Mains power has to climb from the compressor bay of a refrigerator to the controls on its roof, through a back wall that is filled with foam. Design the passage that keeps the way open. The cable goes in after foaming: one sheathed four-core cable, 6.2 mm across.

The passage is straight and upright, 180 mm right of the cabinet's middle and 495 mm behind its front face. It passes a 16.5 mm hole in the bay's sheet roof, whose underside is 240 mm above the floor, and another in the shell's roof. An 18 mm hole in the control deck, whose top is at 1,525 mm, lies over that one.

In the wall there are 50 mm between the chamber's back (475 mm behind the front) and the outer skin, and foam must flow round the passage on all sides. Liquid foam must not get into it. It carries no load in use. We make 3,000 refrigerators a year, with one passage each.

A straight passage of one section needs no tool of its own: it is PVC tube, 16 mm outside and 12.7 mm inside, sawn to 1,291 mm.

The outside leaves 0.25 mm all round in the 16.5 mm holes, so the tube slides in from above and the two sheets hold it upright while the foam rises. They do not hold its height: left loose, the plain tube would drop into the bay and take its upper mouth into the foam. Foam can also squeeze out through the 0.25 mm gaps and reach the mouths. Before foaming, both ends must therefore be taped shut, with the tape carried onto the sheet around them; it comes off once the foam has set. The bore is twice the cable's 6.2 mm, which lets the cable be pushed through 1.3 m without jamming. The 1.65 mm wall is closed all round, so liquid foam cannot enter from the side.

The tube starts 5 mm below the bay's roof and ends 1 mm above the control deck. Both mouths therefore lie outside the foamed space. About 12 mm remain between the tube and the chamber's back, and 22 mm to the outer skin, so the foam can close round it.

The part in CadQuery (millimetres):

```python
"""Conduit. Takes the mains cable from the bay to the control deck.

Drawn about its own axis; z = 0 is its lower end, 235 mm above the floor.
"""

import cadquery as cq

ROOF = 1524
DECK_T = 1
BAY_Z = 240
PORT_D = 12.7
SLEEVE_D = 16
DECK = ROOF + DECK_T

outside = SLEEVE_D
bore = PORT_D
length = DECK - BAY_Z + 6

result = cq.Workplane("XY").circle(outside / 2).circle(bore / 2).extrude(length)
```
